In a drone's gimbal, this part holds the camera and turns it about the tilt axis. Datum: where the roll axis (y) and the tilt axis (x) cross; the lens looks toward -y.

- Camera: x -42 to 17, y -10 to 10, z -20 to 20 mm, 75 g. Its lead leaves the back at x = -25, z = 10.
- A strap round the camera is drawn tight by M2.5 screws from behind, at x = -12, z = ±25.5.
- Tilt motor: a 4 mm shaft on the x axis, reaching in to x = 21.5, with a flat on its last 6.5 mm. The motor's bracket begins at x = 32, and leads need a few millimetres beside it. The bracket also runs behind the camera, at y = 26 to 32, as far as x = -6.5, 12 mm high; it rolls with the cradle but does not tilt.
- A motion sensor board, 26 x 14 mm, sits on the back with M2 screws at x = ±10, z = 0.
- A fixed upright, 11 mm wide and centred on x = 0, stands 30 mm behind the roll and tilt crossing, from z = 17 upward; below that it slopes back to y = 36.5. The cradle rolls 45° each way against it.
- No play; as light as possible. 6,000 a year.

Any flex between motor, sensor and camera upsets the stabilising, so the cradle is aluminium 6061-T6. It is an angle: a 2.5 mm back plate behind the camera and a 2.5 mm side plate toward the motor.

A lug on the side plate takes the shaft in a reamed 4 mm bore, and an M3 set screw presses on the flat at x = 24. The lug ends at x = 27, which leaves 5 mm for the leads.

Angle and lug share one cross-section. The blank is therefore sawn from an extruded angle with a rib, and milling trims it and opens its windows.

The back is 36 mm high. Its edges sweep a radius of √(12.5² + 18²) = 21.9 mm and pass the bracket by 4.1 mm and the upright by 8.1 mm. Two ears carry the strap's screws; they sweep 31.6 mm, but 2 mm beside the bracket's end. Roll brings them under the upright: what reaches beyond y = 30 stays within 16.1 mm of the roll axis, and the upright begins 17 mm above it. Three windows save weight, one of them lets the camera's lead out, and the bar between the other two holds the sensor.

The part in FreeCAD (millimetres):

```python
"""Cradle."""

import FreeCAD as App
import Part
from FreeCAD import Vector

GIMBAL_SHAFT = 4
CAMERA_X = (-42, 17)
CAMERA_DEPTH = 10
CRADLE_T, CRADLE_HALF, CRADLE_LUG, LUG_HALF = 2.5, 18, 27, 5.5
CLAMP_X = -12
CLAMP_W = 7
CLAMP_SCREW = 25.5
SENSOR_X = 0
SENSOR_SCREW = 10


def slab(x, y, z):
    """A box between limits."""
    return Part.makeBox(x[1] - x[0], y[1] - y[0], z[1] - z[0], Vector(x[0], y[0], z[0]))


X, Y, Z = Vector(1, 0, 0), Vector(0, 1, 0), Vector(0, 0, 1)


def post(start, way, d, length):
    """A boss or a hole of diameter d at its start."""
    return Part.makeCylinder(d / 2, length, Vector(*start), way)


def fillet_along_y(solid, radius, chosen):
    """Round the edges that run along y and whose centre is chosen."""
    edges = [e for e in solid.Edges
             if abs(e.Vertexes[0].Y - e.Vertexes[-1].Y) > 1e-6 and chosen(e.CenterOfMass)]
    return solid.makeFillet(radius, edges)


def bores(holes):
    return [post(start, way, d, length) for start, way, d, length, _ in holes]


CRADLE_BACK, CRADLE_SIDE = CAMERA_DEPTH + CRADLE_T, CAMERA_X[1] + CRADLE_T
CRADLE_SET_X = CRADLE_LUG - 3
CRADLE_WINDOWS = [(-29, 0, 18, 30), (0, 11, 26, 7), (0, -11, 26, 7)]
CRADLE_HOLES = [((CRADLE_LUG, 0, 0), -X, GIMBAL_SHAFT, CRADLE_LUG - CAMERA_X[1], "ream"), ((CRADLE_SET_X, 0, LUG_HALF), -Z, 3, LUG_HALF - 1.1, "tap"),
                *(((CLAMP_X, CRADLE_BACK, way * CLAMP_SCREW), -Y, 2.7, CRADLE_T, "drill") for way in (1, -1)),
                *(((SENSOR_X + way * SENSOR_SCREW, CRADLE_BACK, 0), -Y, 2, CRADLE_T, "tap") for way in (1, -1))]


def clamp_strap():
    """The round-ended strap that carries the clamp screws."""
    y, r = CAMERA_DEPTH, CLAMP_W / 2
    a = Vector(CLAMP_X - r, y, -CLAMP_SCREW)
    b = Vector(CLAMP_X - r, y, CLAMP_SCREW)
    c = Vector(CLAMP_X + r, y, CLAMP_SCREW)
    d = Vector(CLAMP_X + r, y, -CLAMP_SCREW)
    outline = Part.Wire([
        Part.LineSegment(a, b).toShape(),
        Part.Arc(b, Vector(CLAMP_X, y, CLAMP_SCREW + r), c).toShape(),
        Part.LineSegment(c, d).toShape(),
        Part.Arc(d, Vector(CLAMP_X, y, -CLAMP_SCREW - r), a).toShape(),
    ])
    return Part.Face(outline).extrude(Y * CRADLE_T)


def cradle_back():
    depth = (CAMERA_DEPTH, CRADLE_BACK)
    back = slab((CAMERA_X[0], CRADLE_SIDE), depth, (-CRADLE_HALF, CRADLE_HALF))
    back = back.fuse(clamp_strap()).removeSplitter()
    back = fillet_along_y(back, 2.5, lambda c: abs(abs(c.z) - CRADLE_HALF) < 1e-6 and c.x < 0)
    for x, z, width, height in CRADLE_WINDOWS:
        window = slab((x - width / 2, x + width / 2), depth, (z - height / 2, z + height / 2))
        back = back.cut(fillet_along_y(window, 3, lambda c: True))
    return back


def cradle_lug():
    points = [(CAMERA_X[1], -12), (CRADLE_SIDE, -12), (CRADLE_SIDE, -LUG_HALF), (CRADLE_LUG, -LUG_HALF), (CRADLE_LUG, LUG_HALF), (CRADLE_SIDE, LUG_HALF),
              (CRADLE_SIDE, 12), (CAMERA_X[1], 12)]
    outline = Part.makePolygon([Vector(x, -LUG_HALF, z) for x, z in points + points[:1]])
    lug = Part.Face(outline).extrude(Y * (2 * LUG_HALF))
    lug = fillet_along_y(lug, 2.1, lambda c: abs(c.z) < 6 and c.x < 20)
    return fillet_along_y(lug, 1, lambda c: c.x > CRADLE_LUG - 0.1)


side = slab(x=(CAMERA_X[1], CRADLE_SIDE), y=(1 - CAMERA_DEPTH, CAMERA_DEPTH), z=(-CRADLE_HALF, CRADLE_HALF))
part = cradle_back().fuse(side).removeSplitter()
part = part.fuse(cradle_lug()).removeSplitter()

result = part.cut(bores(CRADLE_HOLES)).removeSplitter()
Part.show(result)
```
